Below a laser welding head, a tube has to hold the focus lens on the beam's axis. Distances count down from the head's lower face, which has a 40 mm bore, 7 mm deep, with two M4 set screws 3.8 mm up. The lens is 38 mm across and 6 mm thick at its edge, its upper side domed within the middle 30 mm; its upper edge must lie at 85.3 mm. A threaded retaining ring, M40 × 0.75 and 3 mm thick, holds it from below, and a soft ring of 2 mm section follows, pressed by a cover glass. A removable ring of 48 mm bore carries that glass, slides over the tube's last 14 mm and is held by three M3 set screws, 8.5 mm above the tube's lower end. Spatter and heat come from below; forces are small. We need 150 a year.

Everything here must share the beam's axis, so the barrel is a turned part, made from 6061-T6 tube and black anodised against stray light.

At the top a 39.96 mm spigot, 6.8 mm long, enters the head's bore, and the shoulder on the head's face sets the height. The outside is 47.96 mm, a sliding fit for the glass's ring. The bore is 30 mm, which leaves a 9 mm wall and clears the lens's dome.

From the lower end, at 96 mm, a 38.1 mm bore goes 10.7 mm deep. Its floor is the lens's seat at 85.3 mm. The M40 × 0.75 thread is 6 mm deep, and its core is bored 2 mm further. The retaining ring stops 1.7 mm inside the end, so the 2 mm soft ring is squeezed by 0.3 mm.

A groove 3.5 mm wide and 0.8 mm deep takes the set screws' points. Their marks stay below the surface, and the ring still slides off.

The model, in build123d:

```python
"""Barrel. A threaded ring holds the lens; the set screws of the cover glass's ring sit in the groove.
z points up, and the head's lower face is at z = -350."""

from math import acos, sin, tan
from build123d import *

HEAD_Z = (-350, -257)
BARREL_D = 48
BARREL_END = -446
LENS_D = 38
CUSHION_ROOM = 1.7
RETAINER_D = 40
RETAINER_T = 3
RETAINER_THREAD = 6
RING_SCREW_Z = BARREL_END + 8.5
RING_GROOVE = 46.4
RETAINER_CORE, RING_GROOVE_Z = RETAINER_D - 0.8, (RING_SCREW_Z - 1.5, RING_SCREW_Z + 2)
LENS_SEAT = BARREL_END + CUSHION_ROOM + RETAINER_T + 6
PZ = (0, 0, 1)
CUT = Mode.SUBTRACT


def outline(points):
    """A face through corners (u, v), rounded where a third number gives a radius."""
    corners, stops, edges = [Vector(p[0], p[1]) for p in points], [], []
    for k, p in enumerate(points):
        here = corners[k]
        if len(p) < 3 or not p[2]:
            stops.append((here, here))
            continue
        back, on = (corners[k - 1] - here).normalized(), (corners[(k + 1) % len(points)] - here).normalized()
        half = acos(back.dot(on)) / 2
        stops.append((here + back * (p[2] / tan(half)), here + on * (p[2] / tan(half))))
        edges.append(Edge.make_three_point_arc(stops[-1][0], here + (back + on).normalized() * (p[2] / sin(half) - p[2]), stops[-1][1]))
    edges += [Edge.make_line(a[1], b[0]) for a, b in zip(stops, stops[1:] + stops[:1]) if (a[1] - b[0]).length > 1e-6]
    return Face(Wire.combine(edges)[0])


def turned(profile, at=Plane.XY, mode=Mode.ADD):
    """Revolves a half section (radius, z) about the z of a plane."""
    revolve(at.location * (Plane.XZ * outline(profile)), Axis(at.origin, at.z_dir), mode=mode)


def rod(points, way, d, length, mode=Mode.ADD):
    with Locations(*[Plane(p, z_dir=way) for p in points]):
        Cylinder(d / 2, length, align=(Align.CENTER, Align.CENTER, Align.MIN), mode=mode)


def drill(points, way, d, depth):
    rod(points, way, d, depth, CUT)


def sleeve(bore, d, z0, z1, edge=0):
    """The half section of a plain ring, with its outer edges broken."""
    rim = [(d / 2 - edge, z0), (d / 2, z0 + edge), (d / 2, z1 - edge), (d / 2 - edge, z1)] if edge else [(d / 2, z0), (d / 2, z1)]
    return [(bore / 2, z0), *rim, (bore / 2, z1)]


with BuildPart() as part:
    top, r = HEAD_Z[0], BARREL_D / 2 - 0.02
    turned([(15, top + 6.8), (19.48, top + 6.8), (19.98, top + 6.3), (19.98, top), (r, top), (r, BARREL_END + 0.5), (r - 0.5, BARREL_END), (15, BARREL_END)])
    for d, depth in ((LENS_D + 0.1, LENS_SEAT - BARREL_END), (RETAINER_CORE, RETAINER_THREAD + 2), (RETAINER_D, RETAINER_THREAD)):
        drill([(0, 0, BARREL_END)], PZ, d, depth)
    turned(sleeve(RING_GROOVE, BARREL_D, *RING_GROOVE_Z), mode=CUT)

result = part.part
```
